- Link between shoulder and elbow of a hanging welding robot; 400 a year.
- Datum: shoulder axis; x toward the elbow axis at 840 mm, y toward the arm's back. Both reducers bear on one plane, on the inner side.
- Shoulder reducer: 140 mm pilot, 3 mm high, ten M10 screws on 112 mm. Elbow reducer: 96 mm pilot, 3 mm high, ten M8 on 72 mm. The screws come from the reducers' side and reach 20 mm past the plane.
- A 25 mm cable harness enters on the inner side at (195, 50) and leaves on the outer side at (785, 4), each through a 46 mm rubber bung, 10 mm thick, with a clamp beside it.
- A 40 mm welding bundle follows the back, in two clamps with M6 screws 56 mm apart.
- Torque: 2,250 N m peak at the shoulder, 970 at the elbow.
- Overrun: crush buffers, 124 mm from the shoulder axis and 14 mm inside the plane, push with 40 kN from either side on a dog whose faces lie 24.5 and 39.5 degrees from x toward y.
- Mastering: a gauge's 4 mm pin enters each hub's edge on the -y side, 33 mm outside the plane.

The harness has to pass inside, and the arm's own weight loads the shoulder. A hollow A356 casting answers both, and sand with one core suits 400 a year.

The section is a rounded box with 12 mm walls, about 100 by 80 mm at mid-length. Its modulus is near 68 cm³, so even an overrun's 40 kN × 0.124 m, with the shoulder's 2,250 N m on top, gives no more than about 106 MPa there. The casting must be heat-treated to T6, with a proof stress of 165 MPa; as cast, it would yield. The arm bows toward its back between the hubs.

Inside each hub a thick boss takes blind threads, so the screws don't break through the outer face. Both hub seats are bored from the same side, which keeps the axes parallel.

The stop dog is cast on. It spans 15 degrees and stands 29 mm past the hub plane. It runs on through the hollow to the outer wall, so 40 kN doesn't bend one wall alone.

Both ports have bored seats with a shoulder for the bungs. A further core opening at x = 520 gets a plug. Four lugs with eyes along the back take straps between the two clamps.

CAD program (FreeCAD, mm):

```python
"""Lower arm. The origin lies on the shoulder axis (J2), 97 mm inside the reducers' plane, in the robot's middle plane; z points to the outer side. J3 is the elbow."""

import math
import FreeCAD as App
import Part
from FreeCAD import Vector

LOWER_ARM = 840
ARM_FACE = 97  # from the middle plane to the lower arm's hub faces
DRAFT = 1.5
STOCK = 3  # left on castings for machining
BUNG_SEAT = 44
BUNG_T = 10
LEAD_IN = 0.5
PITCH = {5: 0.8, 6: 1, 8: 1.25, 10: 1.5}
X, Z, ORIGIN = Vector(1, 0, 0), Vector(0, 0, 1), Vector(0, 0, 0)


def polar(r, degrees):
    return r * math.cos(math.radians(degrees)), r * math.sin(math.radians(degrees))


def bolt_circle(d, count, first=0):
    return [polar(d / 2, first + 360 * k / count) for k in range(count)]


def grid(xs, ys):
    return [(x, y) for x in xs for y in ys]


def shifted(points, *centres):
    return [(x + u, y + v) for x, y in centres for u, v in points]


def flipped(points):
    """The same holes, seen from the other side."""
    return [(x, -y) for x, y in points]


def oblong(x0, x1, y0, y1, r=0):
    return [(x0, y0, r), (x1, y0, r), (x1, y1, r), (x0, y1, r)]


def outline(corners, z=0, inset=0):
    """A wire at height z through corners (x, y) or (x, y, radius). An inset needs a radius at every corner."""
    points = [Vector(c[0], c[1], z) for c in corners]
    runs = []
    for k, (p, c) in enumerate(zip(points, corners)):
        if len(c) < 3 or not c[2]:
            runs.append([p])
            continue
        before = (points[k - 1] - p).normalize()
        after = (points[(k + 1) % len(points)] - p).normalize()
        half = before.getAngle(after) / 2
        inward = (before + after).normalize()
        radius = c[2] - inset
        corner = p + inward * (inset / math.sin(half))
        reach = radius / math.tan(half)
        middle = corner + inward * (radius / math.sin(half) - radius)
        runs.append([corner + before * reach, middle, corner + after * reach])
    edges = []
    for run, following in zip(runs, runs[1:] + runs[:1]):
        if len(run) == 3:
            edges.append(Part.Arc(*run).toShape())
        edges.append(Part.LineSegment(run[-1], following[0]).toShape())
    return Part.Wire(edges)


def prism(corners, low, high):
    return Part.Face(outline(corners, low)).extrude(Vector(0, 0, high - low))


def revolved(profile):
    """A body of revolution about z, through corners (radius, z) or (radius, z, fillet)."""
    face = Part.Face(outline(profile))
    face.rotate(ORIGIN, X, 90)
    return face.revolve(ORIGIN, Z, 360)


def drafted(corners, up, down=0, angle=DRAFT):
    """A cast block that narrows both ways from z = 0."""
    halves = []
    for length in (up, -down):
        if length:
            inset = abs(length) * math.tan(math.radians(angle))
            halves.append(Part.makeLoft([outline(corners), outline(corners, length, inset)], True, True))
    return halves[0].fuse(halves[1]).removeSplitter() if len(halves) > 1 else halves[0]


def placed(plane, shapes):
    return [shape.transformed(plane.toMatrix()) for shape in shapes]


def bore(d, floor, top, at=(0, 0), seat=False):
    """A round face or bore. A seat is finished and has a lead-in."""
    r = d / 2
    mouth = [(r, top - LEAD_IN), (r + LEAD_IN, top)] if seat else [(r, top)]
    return revolved([(0, floor), (r, floor), *mouth, (0, top)]).translated(Vector(*at, 0))


def holes(d, points, top, depth, pitch=0):
    """Holes from top down to depth; those with a pitch are tapped."""
    r, floor = d / 2, top - depth
    bottom = [(0, floor)]
    if pitch:
        core, drilled = r - pitch / 2, floor - 3 * pitch
        bottom = [(core, floor), (core, drilled), (0, drilled - core * math.tan(math.radians(20)))]
    hole = revolved([(0, top), (r, top), (r, floor), *bottom])
    return [hole.translated(Vector(x, y, 0)) for x, y in points]


def spline(points, start, end):
    """A smooth cubic through the points at parameters 0, 1, 2..., with the given end derivatives."""
    last = len(points) - 1
    slopes = [start] + [(b - a) * 0.5 for a, b in zip(points, points[2:])] + [end]
    for _ in range(40):
        for k in range(1, last):
            slopes[k] = ((points[k + 1] - points[k - 1]) * 3 - slopes[k - 1] - slopes[k + 1]) * 0.25
    poles = [points[0], points[0] + start * (1 / 3)]
    for k in range(1, last):
        poles.append(points[k] * 2 - points[k + 1] + (slopes[k] * 2 + slopes[k + 1]) * (1 / 3))
    poles += [points[-1] - end * (1 / 3), points[-1]]
    curve = Part.BSplineCurve()
    curve.buildFromPolesMultsKnots(poles, [4] + [1] * (last - 1) + [4], [float(k) for k in range(last + 1)], False, 3)
    return curve.toShape()


def section(x, y0, y1, z0, z1, n, mid, slope):
    """The outline across X at x: y0 to y1 wide at height mid, z0 to z1 high. n: (above, below), 2 an ellipse, 3 full, 6 nearly square. Both halves lean in from mid by slope, the draft."""
    y, half, edges = (y0 + y1) / 2, (y1 - y0) / 2, []
    for high, power in zip((z1 - mid, z0 - mid), n):
        lean = min(slope * abs(high), 0.6 * half)
        turns = [k * math.pi / 400 for k in range(401)]
        rise = [abs(math.sin(t)) ** (2 / power) if 0 < k < 400 else 0 for k, t in enumerate(turns)]
        fine = [Vector(x, y + (half - lean * r) * math.copysign(abs(math.cos(t)) ** (2 / power), math.cos(t)), mid + high * r) for t, r in zip(turns, rise)]
        run = [0]
        for a, b in zip(fine, fine[1:]):
            run.append(run[-1] + (b - a).Length)
        points, i = [fine[0]], 0
        for k in range(1, 12):
            s = run[-1] * k / 12
            while run[i + 1] <= s:
                i += 1
            points.append(fine[i] + (fine[i + 1] - fine[i]) * ((s - run[i]) / (run[i + 1] - run[i])))
        points.append(fine[-1])
        start, end = [Vector(0, -lean, way * high).normalize() * (run[-1] / 12) for way in (1, -1)]
        edges.append(spline(points, start, end))
    return Part.Wire(edges)


def rounded(s, depth):
    """Rows that close the end s over depth: a barrel about z, which narrows at its tip, for draft."""
    x, y0, y1, z0, z1, n, mid = s
    y, out = (y0 + y1) / 2, []
    for f in (0.12, 0.2, 0.3, 0.4, 0.5, 0.6, 0.7, 0.8, 0.87, 0.93, 0.97, 0.99, 1):
        fz = 1 - (1 - f) ** 4 * 1.3
        out.append((x + depth * (1 - math.sqrt(1 - f * f)), y + (y0 - y) * f, y + (y1 - y) * f, mid + (z0 - mid) * fz, mid + (z1 - mid) * fz, n, mid))
    return out


def even(rows):
    """Rows at even steps, on curves that pass through the given ones and never overshoot them: a loft through uneven sections bulges."""
    flat = [(*r[:5], *(r[5] if isinstance(r[5], tuple) else (r[5], r[5])), r[6]) for r in rows]
    steps = [math.hypot(b[0] - a[0], max(abs(v - u) for u, v in zip(a[1:5], b[1:5]))) for a, b in zip(flat, flat[1:])]
    rates = [[(v - u) / h for u, v in zip(a, b)] for a, b, h in zip(flat, flat[1:], steps)]
    slopes = [rates[0], *([2 * p * q / (p + q) if p * q > 0 else 0 for p, q in zip(a, b)] for a, b in zip(rates, rates[1:])), rates[-1]]
    out, count = [], min(max(round(sum(steps) / 15), 20), 40)
    for i in range(count):
        s, k = i * sum(steps) / (count - 1), 0
        while k < len(steps) - 1 and s > steps[k]:
            s, k = s - steps[k], k + 1
        t, h = s / steps[k], steps[k]
        r = [(1 + 2 * t) * (1 - t) ** 2 * a + t * (1 - t) ** 2 * h * p + t * t * (3 - 2 * t) * b + t * t * (t - 1) * h * q for a, b, p, q in zip(flat[k], flat[k + 1], slopes[k], slopes[k + 1])]
        out.append((*r[:5], (r[5], r[6]), r[7]))
    return out


def laid(rows, wall, start, end):
    if wall:
        slope = lambda k, i: (rows[min(k + 1, len(rows) - 1)][i] - rows[max(k - 1, 0)][i]) / (rows[min(k + 1, len(rows) - 1)][0] - rows[max(k - 1, 0)][0])
        rows = [(r[0], *(r[i] + wall * math.hypot(1, slope(k, i)) * (1 if i % 2 else -1) for i in range(1, 5)), *r[5:]) for k, r in enumerate(rows)]
    for way, depth in ((1, start), (-1, end)):
        first, rest = (rows[0], rows[1:]) if way > 0 else (rows[-1], rows[-2::-1])
        first = (first[0] + way * wall, *first[1:])
        rows = (rounded(first, way * max(depth - wall, 1)) + rest)[::way]
    return even(rows)


def body(rows, start, end, wall=0.0):
    """A smooth solid along X through rows (x, y0, y1, z0, z1, n, mid).
    start, end: the depth over which that end is closed, inside the first or last x.
    With wall: the room inside."""
    rows = laid(rows, wall, start, end)
    near = [(rows[max(k - 1, 0)], rows[min(k + 1, len(rows) - 1)]) for k in range(len(rows))]
    steep = [min(math.hypot(1, max(abs(b[1] - a[1]), abs(b[2] - a[2])) / (b[0] - a[0])), 4) for a, b in near]
    return Part.makeLoft([section(*r, math.tan(math.radians(DRAFT)) * s) for r, s in zip(rows, steep)], True, False, False, 8)


CARRIER_PILOT = 3
J2_REDUCER = (140, 10, bolt_circle(112, 10))  # carrier diameter, carrier screw, its points
J3_REDUCER = (96, 8, bolt_circle(72, 10))
J2_DOG_FACES = (24.5, 39.5)
J2_DOG_END = 68
J2_DOG = [(*polar(r, J2_DOG_FACES[face]), corner) for r, face, corner in ((108, 0, 3), (158, 0, 6), (140, 1, 4), (108, 1, 3))]
CLAMP_SCREWS = grid([-28, 28], [0])
ARM_PARTING, ARM_WALL, J2_HUB_R, J3_HUB_R = 130, 12, 78, 66
ARM_ROWS = [(*row, ARM_PARTING) for row in (
    (-J2_HUB_R, -J2_HUB_R, J2_HUB_R, 101, 172, (2.8, 5)),
    (6, -J2_HUB_R, J2_HUB_R, 101, 174, (2.8, 5)),
    (48, -63, 75, 101, 176, (2.8, 4.5)),
    (98, -24, 83, 100, 177, (2.8, 3.5)),
    (160, 0, 102, 99, 178, 2.8),
    (268, 14, 117, 99, 179, 2.8),
    (385, 19, 121, 99, 179, 2.8),
    (510, 14, 114, 99, 177, 2.8),
    (638, -6, 97, 99, 174, 2.8),
    (738, -36, 81, 100, 170, (2.8, 3.5)),
    (795, -60, 71, 101, 167, (2.8, 4.5)),
    (LOWER_ARM - 6, -J3_HUB_R, J3_HUB_R, 101, 165, (2.8, 5)),
    (LOWER_ARM + J3_HUB_R, -J3_HUB_R, J3_HUB_R, 101, 163, (2.8, 5)),
)]
ARM_HUBS = [(0, 74, 36, J2_REDUCER), (LOWER_ARM, 58, 22, J3_REDUCER)]  # x, boss radius, core radius, reducer
ARM_INLET, ARM_PRINT, ARM_OUTLET = (195, 50), (520, 63), (785, 4)  # the harness goes in on the inner side and out beside the elbow hub
CORE_PLUG_D, CORE_PLUG_Z = 45, 109
ARM_PORTS = [
    App.Placement(Vector(*ARM_INLET, ARM_FACE), App.Rotation(X, 180)),
    App.Placement(Vector(*ARM_OUTLET, 170), App.Rotation(Z, 180)),
]
PORT_PAD = [(-28, -28, 27), (48, -28, 8), (48, 31, 8), (-28, 31, 27)]
PORT_SCREWS = grid([35], [0, 19])
CLAMP_PLANES = [App.Placement(Vector(x, y, ARM_PARTING), App.Rotation(Z, lean) * App.Rotation(X, -90)) for x, y, lean in ((195, 116, 8), (702, 96, -9))]
ARM_LUGS = [(x, back + 7) for x, _, back, *_ in ARM_ROWS[5:9]]  # for the bundle's straps
HUB_FACES = App.Placement(Vector(0, 0, ARM_FACE), App.Rotation(X, 180))


def lower_arm_skin():
    skin = body(ARM_ROWS, J2_HUB_R, J3_HUB_R)
    for x, boss, _, _ in ARM_HUBS:
        hub = revolved([(0, ARM_FACE - STOCK), (boss, ARM_FACE - STOCK), (boss + 1, ARM_PARTING - 4), (0, ARM_PARTING - 4)])
        skin = skin.fuse(hub.translated(Vector(x, 0, 0))).removeSplitter()
    parting = Vector(0, 0, ARM_PARTING)
    lugs = [drafted(oblong(x - 10, x + 10, y - 18, y + 6, 5), 5, 5).translated(parting) for x, y in ARM_LUGS]
    skin = skin.fuse(lugs).removeSplitter()
    skin = skin.fuse(drafted(J2_DOG, 0, ARM_PARTING - J2_DOG_END).translated(parting)).removeSplitter()
    skin = skin.fuse(drafted(J2_DOG, 10, angle=10).translated(parting)).removeSplitter()
    pad = drafted(PORT_PAD, 20 + STOCK).translated(Vector(0, 0, -20))
    skin = skin.fuse([pad.transformed(port.toMatrix()) for port in ARM_PORTS]).removeSplitter()
    clamp_boss = revolved([(0, -18), (12, -18), (9, 2), (0, 3)])
    for plane in CLAMP_PLANES:
        skin = skin.fuse(placed(plane, [clamp_boss.translated(Vector(*at, 0)) for at in CLAMP_SCREWS])).removeSplitter()
    return skin


def lower_arm_prints():
    inner = [((x, 0), core) for x, _, core, _ in ARM_HUBS] + [(ARM_INLET, 19), (ARM_PRINT, 20)]
    prints = [revolved([(0, 60), (r - 2, 60), (r + 1, 148, 6), (0, 148)]).translated(Vector(*at, 0)) for at, r in inner]
    return [*prints, revolved([(0, 140), (19.5, 140), (17.9, 205), (0, 205)]).translated(Vector(*ARM_OUTLET, 0))]


def lower_arm_room():
    room = body(ARM_ROWS, J2_HUB_R, J3_HUB_R, ARM_WALL)
    for x, boss, _, _ in ARM_HUBS:  # metal for the carrier screws
        metal = revolved([(0, 90), (boss, 90), (boss - 2, 134, 5), (0, 134)])
        if x == 0:
            metal.rotate(ORIGIN, Z, 180)  # each boss has its seam at the arm's end
        room = room.cut(metal.translated(Vector(x, 0, 0)))
    room = room.cut(prism(J2_DOG, 90, 190))  # the dog runs on through to the outer wall
    return room.fuse(lower_arm_prints()).removeSplitter()


arm = lower_arm_skin().cut(lower_arm_room())

# strap eyes
cuts = [holes(5, ARM_LUGS, ARM_PARTING + 5, 11)]

# port pads and bung seats
for port in ARM_PORTS:
    cuts.append(placed(port, [prism(oblong(-33, 53, -33, 36, 10), 0, STOCK + 1)]))
    cuts.append(placed(port, [bore(BUNG_SEAT, -BUNG_T, 0, seat=True)]))

# hub faces, carrier seats and the core plug seat
for x, boss, _, (carrier_d, _, _) in ARM_HUBS:
    cuts.append(placed(HUB_FACES, [bore(2 * boss + 16, 0, STOCK + 1, at=(x, 0))]))
    cuts.append(placed(HUB_FACES, [bore(carrier_d, -CARRIER_PILOT, 0, at=(x, 0), seat=True)]))
cuts.append(placed(HUB_FACES, [bore(CORE_PLUG_D, ARM_FACE - CORE_PLUG_Z, 0, at=flipped([ARM_PRINT])[0])]))

# clamp boss faces
for plane in CLAMP_PLANES:
    cuts.append(placed(plane, holes(25, CLAMP_SCREWS, 4, 4)))

# carrier, clamp and bracket threads
for x, _, _, (_, screw, points) in ARM_HUBS:
    cuts.append(placed(HUB_FACES, holes(screw, shifted(points, (x, 0)), -CARRIER_PILOT, 23, PITCH[screw])))
for plane in CLAMP_PLANES:
    cuts.append(placed(plane, holes(6, CLAMP_SCREWS, 0, 12, PITCH[6])))
for port in ARM_PORTS:
    cuts.append(placed(port, holes(5, PORT_SCREWS, 0, 26, PITCH[5])))

# Each joint has a zero hole in both its links; the two pins of the mastering gauge enter them at one angle only
for x, r in ((0, J2_HUB_R), (LOWER_ARM, J3_HUB_R)):
    cuts.append(placed(App.Placement(Vector(x, -r, ARM_PARTING), App.Rotation(X, 90)), holes(4, [(0, 0)], 1, 7)))

for solids in cuts:
    arm = arm.cut(solids)

result = arm.removeSplitter()
Part.show(result)
```
